Four mains transistors in TO-220F packages, losing 10 W together, need cooling in a forced air stream of up to 60 °C that runs along a power supply's board. They stand in two back-to-back pairs 12.5 mm apart along the stream, each 4.7 mm thick and reaching 20.4 mm above the board, with its M3 clamp hole at 17.1 mm; two 1.3 mm solder pins, knurled to 1.4 mm over their upper 4 mm and also 12.5 mm apart, hold the part on the board's centreline for it. There is room for 31.8 mm of height, 26 mm along the stream and 12.5 mm to each side of that centreline, and 200,000 are needed a year.

The section is the same all along the air stream, so it is extruded in aluminium 6063, sawn to 25 mm and drilled.

It is a T. A 3 mm stem stands between the paired transistors, and one 3.4 mm hole for each pair lets a single screw clamp both. The deck starts 21.5 mm up, just above the packages, and spreads to 22.2 mm over them, using space that would be empty.

Seven fins of 1.2 mm stand on the deck, with 2.3 mm gaps along the stream. Their sides give 14 × 6.7 × 25 = 2,350 mm². The total height is 30 mm. Sink temperature at 10 W is to be measured.

The solder pins press into 1.3 mm holes, 5 mm deep, in the stem's foot, which leaves 0.85 mm of metal on each side.

The model, in OpenSCAD:

```openscad
// PFC heat sink.

$fn = 96;

SINK_STEM = 3;
SINK_W = 22.2;
SINK_H = 30;
SINK_DECK = [21.5, 23.3];
FIN = 1.2;
FINS = 7;
LEG_PITCH = 12.5;
LEG_Y = [-LEG_PITCH / 2, LEG_PITCH / 2];
SINK_LENGTH = 2 * LEG_PITCH;
SINK_PIN = 1.3;
SINK_PIN_HOLE = 5;
FET_HOLE_Z = 17.1;
SINK_HOLE = 3.4;
EDGE_R = 0.4;
ROOT_R = 0.8;
eps = 0.01;

// Rounds the outer and inner corners of a profile.
module rounded(r) {
    offset(r = r) offset(delta = -r)
        offset(r = -r) offset(delta = r)
            children();
}

// The fillets where the stem meets the deck.
module stem_root() {
    width = SINK_STEM + 2 * ROOT_R;
    translate([0, SINK_DECK[0] - ROOT_R])
        difference() {
            translate([-width / 2, 0])
                square([width, ROOT_R + eps]);
            for (side = [-1, 1])
                translate([side * width / 2, 0])
                    circle(r = ROOT_R);
        }
}

module sink_profile() {
    pitch = (SINK_W - FIN) / (FINS - 1);
    rounded(EDGE_R) {
        translate([-SINK_STEM / 2, 0])
            square([SINK_STEM, SINK_DECK[0] + eps]);
        translate([-SINK_W / 2, SINK_DECK[0]])
            square([SINK_W, SINK_DECK[1] - SINK_DECK[0]]);
        for (i = [0 : FINS - 1])
            translate([(i - (FINS - 1) / 2) * pitch - FIN / 2, SINK_DECK[0]])
                square([FIN, SINK_H - SINK_DECK[0]]);
    }
    stem_root();
}

// A stem for the transistors under a finned deck.
module sink_body(length) {
    rotate([90, 0, 0])
        linear_extrude(height = length, center = true)
            sink_profile();
}

module make_sink(length, holes, pins) {
    difference() {
        sink_body(length);

        // fet holes
        for (y = holes)
            translate([0, y, FET_HOLE_Z])
                rotate([0, 90, 0])
                    cylinder(d = SINK_HOLE, h = SINK_STEM + 2 * eps, center = true);

        // pin holes
        for (y = pins)
            translate([0, y, -eps])
                cylinder(d = SINK_PIN, h = SINK_PIN_HOLE + eps);
    }
}

make_sink(SINK_LENGTH, LEG_Y, LEG_Y);
```
